A drone's landing leg folds about a hinge and must lock both down and folded. This part is the sliding lock. Distances are from the hinge's axis, in mm.

- Two fixed cheeks, 2 thick, stand 24 apart. Each has a radial slot, 4.2 wide, from 12.9 to 26.1, that guides the part.
- The leg's grip between them is 23.4 wide and 17 in radius, with notches 4.4 wide and 12.2 from the axis at their floor.
- Locked, the part's inner edge sits at 12.5. Lifted 5 by hand, it must clear the grip.
- Two tension springs pull it inwards with 1.7 N each. Their hooks, 0.5 wire and 4.5 inside, lie 19 each way from the middle and must not slip off.
- A hard landing pushes the grip sideways against it with 334 N.
- Outdoors, dusty. 300 a year.

The landing load crosses the bar's thin direction, so that comes first. A 4 mm thickness enters the 4.4 mm notch freely. With a depth of 12 mm, bending between the cheeks is 334 N × 24 mm / 8 = 1,000 N·mm on 32 mm³, or 31 MPa. I use 7075-T6 flat bar, sawn to length, milled at each end and anodised.

The middle is 23.8 mm long, 0.1 mm clear of each cheek. Beyond it the bar steps down to tenons 8 mm deep with round edges. In a 13.2 mm slot they leave the 5 mm of lift, and their flat flanks stop the bar from turning.

Outside the cheeks each tenon becomes a 4 mm peg, which passes through the spring's 4.5 mm hook. A groove 0.65 mm wide and 3.2 mm across at its floor holds the wire at 19 mm from the middle. Overall length is 44 mm.

The part in build123d (millimetres):

```python
"""Latch bar. x is the way in which it lifts, from its locking edge; its tenons run in the cheeks' slots, and its pegs take the springs' hooks."""

from build123d import *

LATCH_BAR, TENON_AT, TENON_W, TENON_SPAN = (12, 4, 23.8), 0.5, 8, 32  # the latch between the cheeks, and its tenons, which end in pegs
PIN_D = 4
PIN_L = 44
GROOVE_D, GROOVE_W, HOOK_Y = 3.2, 0.65, 19  # a groove for a spring's hook: across its floor, its width, its place from the middle
PEG_AT = TENON_AT + PIN_D / 2


def groove(x, z):
    """The ring that a groove takes out of a pin at (x, 0)."""
    with BuildPart() as ring:
        with BuildSketch(Plane.XY.offset(z)), Locations((x, 0)):
            Circle(PIN_D)
            Circle(GROOVE_D / 2, mode=Mode.SUBTRACT)
        extrude(amount=GROOVE_W / 2, both=True)
    return ring.part


grooves = [groove(PEG_AT, s * HOOK_Y) for s in (1, -1)]
with BuildPart() as bar:
    Box(*LATCH_BAR, align=(Align.MIN, Align.CENTER, Align.CENTER))
    with BuildSketch(), Locations((TENON_AT + TENON_W / 2, 0)):
        SlotOverall(TENON_W, LATCH_BAR[1])
    extrude(amount=TENON_SPAN / 2, both=True)
    with Locations((PEG_AT, 0)):
        Cylinder(PIN_D / 2, PIN_L)
    add(grooves, mode=Mode.SUBTRACT)

result = bar.part
```
